An oil tank with its pump on top weighs about 190 kg when full. It stands on two feet on a steel floor inside a housing that rises, travels and brakes gently. Design the foot, forty a year.

The tank is 420 mm wide, with a flat bottom of 4 mm mild steel. Seen from the tank's middle, the floor has M10 threads at ±232 mm across the width, in two rows 300 mm to either side along the length. The floor is 10 mm thick. A fitter must reach the bolts from above with a socket, beside the tank's upright walls. Some oil may lie on the floor.

Each foot carries about 95 kg, so handling and bolt access shape it more than strength does. A flat bar across the tank's full width supports the thin bottom evenly and needs no bending.

I cut it by laser from 10 mm S235, 500 × 50 mm, and weld it under the tank. It stands out 40 mm on each side, and its 11 mm holes lie 22 mm from the tank's wall, enough for a socket on an M10 head.

With 10 mm of foot and 10 mm of floor, an M10 × 20 bolt uses the whole thread and doesn't stick out below. The same 10 mm lift the tank's bottom off the floor, clear of a film of spilt oil. The R5 corners take off the sharp points.

The part in CadQuery (millimetres):

```python
"""Tank foot."""

import cadquery as cq

TANK_FOOT = (500, 50, 10)
TANK_BOLTS_X = 232
CLEAR = {3: 3.4, 4: 4.5, 5: 5.5, 6: 6.6, 8: 9, 10: 11, 12: 13.5, 16: 17.5, 20: 22, 24: 26, 30: 33}  # ISO 273 medium
BOTH = (-1, 1)

foot = (
    cq.Workplane("XY")
    .box(*TANK_FOOT, centered=(True, True, False))
    .edges("|Z")
    .fillet(5)
    .faces(">Z")
    .workplane(origin=(0, 0, 0))
    .pushPoints([(s * TANK_BOLTS_X, 0) for s in BOTH])
    .hole(CLEAR[10])
)

result = foot
```
